A roadheader scoops rock with a hinged apron, and this part closes the apron's outer side behind the slanting front plate, left and right. With u forward from the deck's rear edge and depth measured down from the deck's top, it meets the deck's underside at depth 25, the front plate's end at u 826 (25 to 380 deep), a 38 mm cross wall at u 92 to 130 (25 to 400 deep), and a 76 mm sill at u 130 to 260 (324 to 400 deep), all of them steel. It holds up the deck's edge under heaped rock and scrapes along rubble as the machine drives; the shop needs eight a year.

The deck's edge needs a deep rib under it, and the apron needs a closed side; one upright plate does both. I cut it from 25.4 mm S355, thick enough to scrape along rock, and weld it under the deck over about 800 mm.

Its depth follows what it has to join. At the front it reaches 300 mm down, which gives 275 mm of seam on the front plate. Further back the lower edge rises a little, to 265 mm, as nothing is attached there. Then it drops to about 400 mm, so that it covers the cross wall's whole end and about half of the sill's. Those are the stiff parts, and they carry the edge's load inward.

The upper inner corner of that step is rounded at 20 mm. The plate also has a 95 mm hole at u 570.

The part in build123d (millimetres):

```python
"""Apron skirt.

x runs rearward from the deck's rear edge, so u is -x; y runs up from the deck's top, so depth is -y.
"""

import math
from functools import cache
from build123d import *

T25 = 25.4
T38 = 38.1
BOW_U = -830
APRON_WALL_U = -130


def outline(*nodes):
    """A flat shape through corners (x, y), rounded corners (x, y, radius) and eyes."""
    pairs = list(zip(nodes, nodes[1:] + nodes[:1]))
    hand = 1 if sum(a[0] * b[1] - a[1] * b[0] for a, b in pairs) >= 0 else -1
    runs = []
    for a, b in pairs:
        ra, rb = (hand * node[2] if len(node) == 4 else 0 for node in (a, b))
        chord = Vector(b[0] - a[0], b[1] - a[1])
        way, k = chord.normalized(), (ra - rb) / chord.length
        normal = way * k + Vector(way.Y, -way.X) * math.sqrt(1 - k * k)
        runs.append([Vector(*a[:2]) + normal * ra, Vector(*b[:2]) + normal * rb])
    ways, arcs = [(end - start).normalized() for start, end in runs], []
    for k, node in enumerate(nodes):
        if len(node) == 3:
            back = node[2] * math.tan(math.radians(ways[k - 1].get_angle(ways[k])) / 2)
            runs[k - 1][1], runs[k][0] = runs[k - 1][1] - ways[k - 1] * back, runs[k][0] + ways[k] * back
        if len(node) > 2:
            arcs.append(Edge.make_tangent_arc(runs[k - 1][1], ways[k - 1], runs[k][0]))
    face = Face(Wire([*(Edge.make_line(*run) for run in runs), *arcs]))
    return face if face.normal_at().Z > 0 else -face


BASE = (Align.CENTER, Align.CENTER, Align.MIN)


def rod(d, z0, z1, spots=((0, 0),), mode=Mode.ADD):
    with Locations(*[(x, y, z0) for x, y in spots]):
        Cylinder(d / 2, z1 - z0, align=BASE, mode=mode)


def holes(d, spots=((0, 0),)):
    rod(d, -4000, 4000, spots, Mode.SUBTRACT)


@cache
def make_apron_skirt():
    with BuildPart() as p:
        extrude(outline((BOW_U + 3.6, -T25), (BOW_U + 3.6, -300), (-180, -265, 20), (-200, -395), (APRON_WALL_U + T38, -412), (-20, -T25)), T25)
        holes(95, [(-570, -135)])
    return p.part


result = make_apron_skirt()
```
